A bus washer's tall brush is a stack of foam rings and plastic spacers on a central core 3,773 mm long. The core must turn the rings without slipping, at 62 N m and 93 rpm. It hangs between bearings about 4.1 m apart, carries about 100 kg wet, and takes a side push of 0.2 kN.

The spacers have a 115.4 mm bore. Hubs with 81.6 mm spigots enter both ends. The upper one, which brings the drive and bears the weight, is aluminium too and is welded to the core. Measured from the lower end, M12 bolts cross at 22 and 54 mm, at right angles to each other. Every 450 mm, from 636 to 3,336 mm, an 8 mm pin supports the stack. On half the brushes the stack and its pins sit 16 mm lower. One core should suit both. 240 a year, always wet.

Smooth tube would need keys for every ring. An extruded profile brings its drive along the whole length, and some 900 m a year justify the die. Four ribs, 5 mm wide and 114 mm across, engage notches in the rings and slide inside the spacers with 0.7 mm to spare.

The tube is 90 mm outside and 82 mm inside. Even without the ribs' help, a 0.2 kN push midway bends it by only about 4 mm at 9 MPa. With 100 kg spread along it, its first critical speed is near 300 rpm, well above 93. Aluminium 6063 extrudes well, resists water and keeps the hanging mass down.

After sawing, it gets two 12.5 mm bolt holes and fourteen 8 mm pin holes. Seven run one way and seven, 16 mm lower, at right angles. All pass between the ribs, so one core fits both stacks.

CAD program (CadQuery, mm):

```python
"""Tall core."""

import cadquery as cq

CORE_D, CORE_BORE, CORE_RIB_D, CORE_RIB_W, CORE_RIBS = 90, 82, 114, 5, 4
SPACER_D = 125
SQUEEZE = 0.3
CROSS_HOLE = 12.5
HUB_BOLT, TAIL_BOLT = (90, 54), (0, 22)  # heading and height in the core: one holds the tail hub, the other the tail shaft
FOAM = 4
TALL_TOP, TALL_BOTTOM, TALL_PITCH = 4160, 387, 30
SKIRT_PITCH = 20
STAGGER = SKIRT_PITCH - FOAM + SQUEEZE / 2  # a skirt spacer, over the rings of a rear brush and under those of a front one, sets their tracks half a pitch apart
STACK_PIN, PINNED = (8, 120), range(15, 120, 15)  # these spacers of a tall brush are pinned to the core, so that the wet stack doesn't crush its lowest rings


def bolt_ways(diameter, bolts):
    """Holes across a brush's axis, each at its heading and height."""
    ways = cq.Workplane()
    for heading, z in bolts:
        way = (
            cq.Workplane("YZ", origin=(0, 0, z))
            .circle(diameter / 2)
            .extrude(SPACER_D, both=True)
            .rotate((0, 0, 0), (0, 0, 1), heading)
        )
        ways = ways.add(way)
    return ways.combine()


def stack_pins(rear):
    """Heading and height in the core of the pins of a front or rear brush; the core is drilled for both."""
    first = TALL_TOP - TALL_BOTTOM - STAGGER * rear + (TALL_PITCH - FOAM) / 2
    return [(90 * rear, first - k * TALL_PITCH) for k in PINNED]


PIN_WAYS = stack_pins(False) + stack_pins(True)
length = TALL_TOP - TALL_BOTTOM

result = (
    cq.Workplane("XY")
    .circle(CORE_D / 2)
    .extrude(length)
    .polarArray(CORE_D / 2, 45, 360, CORE_RIBS)
    .rect(CORE_RIB_D - CORE_D, CORE_RIB_W)
    .extrude(length)
    .cut(cq.Workplane("XY").circle(CORE_BORE / 2).extrude(length))
    .cut(bolt_ways(CROSS_HOLE, (HUB_BOLT, TAIL_BOLT)))
    .cut(bolt_ways(STACK_PIN[0], PIN_WAYS))
)
```
